An electrical box on an outdoor machine has an opening in its vertical back, used to change batteries. It needs a removable closure that keeps out rain and slush.

Sizes in mm, from the middle of the opening's lower edge:
- Opening: 556 wide, 124 high.
- Flat surface round it: 600 wide, from 28 below to 154.7 above the datum. Beyond that the sheet bends away.
- Fixed M5 nuts at x 0 and ±242, at heights -12 and 140.
- A foam gasket, 6 thick when free, is glued to this part and must be squeezed to 4.
- It must come off with a screwdriver, and the nuts may sit slightly out of place after welding.

We need 300 a year.

Nothing but foam pressure and weather acts on this part, so a flat laser-cut sheet of 2 mm S235, powder coated, is enough.

I make it 596 x 181, from 27 below the datum to 154 above, which uses almost the whole flat surface and stops just short of both bends. It then laps the opening by 20 at the sides and more above and below. The corners are rounded at 3.

Six holes match the nuts. They are 6 mm for M5, so each screw has 0.5 of play all round to take up the welded box's error. Foam alone doesn't stop the screws at 4, and driven home they would crush it, so each goes through a zinc-plated steel spacer 4 long, 10 across and 5.5 in the bore. I ask the gasket's designer for a 9 mm hole at each screw: the foam then grips the spacer, which stays with the cover when it comes off, but can still shift with the screw. The long edges are held every 242; whether the sheet bows enough between screws to loosen the foam must be tried with a hose.

The model, in FreeCAD:

```python
"""Service cover. The origin is the middle of its own lower edge, 27 below the opening's; y is up, z = 0 is the gasket's side.

COVER_LOW, COVER_HIGH and the screws' heights count from the ground, with the opening's lower edge at 350.
"""

import FreeCAD as App
import Part
from FreeCAD import Vector

TUB_W = 600
TUB_X = TUB_W / 2
CLEAR = {3: 3.2, 4: 4.5, 5: 5.5, 8: 9, 10: 11}  # clearance holes by thread
BOX_T = 2
BOX_IN = TUB_X - BOX_T
COVER_LOW, COVER_HIGH = 323, 504
COVER_SCREWS = [(x, z) for z in (338, 490) for x in (-242, 0, 242)]

cover = Part.makeBox(2 * BOX_IN, COVER_HIGH - COVER_LOW, BOX_T, Vector(-BOX_IN, 0, 0))
corners = [e for e in cover.Edges if e.BoundBox.ZLength > BOX_T / 2]
cover = cover.makeFillet(3, corners)

for x, z in COVER_SCREWS:
    # a loose spacer 4 long, held in the gasket, stops each screw
    hole = Part.makeCylinder(CLEAR[5] / 2 + 0.25, BOX_T + 2, Vector(x, z - COVER_LOW, -1))
    cover = cover.cut(hole)

result = cover
Part.show(result)
```
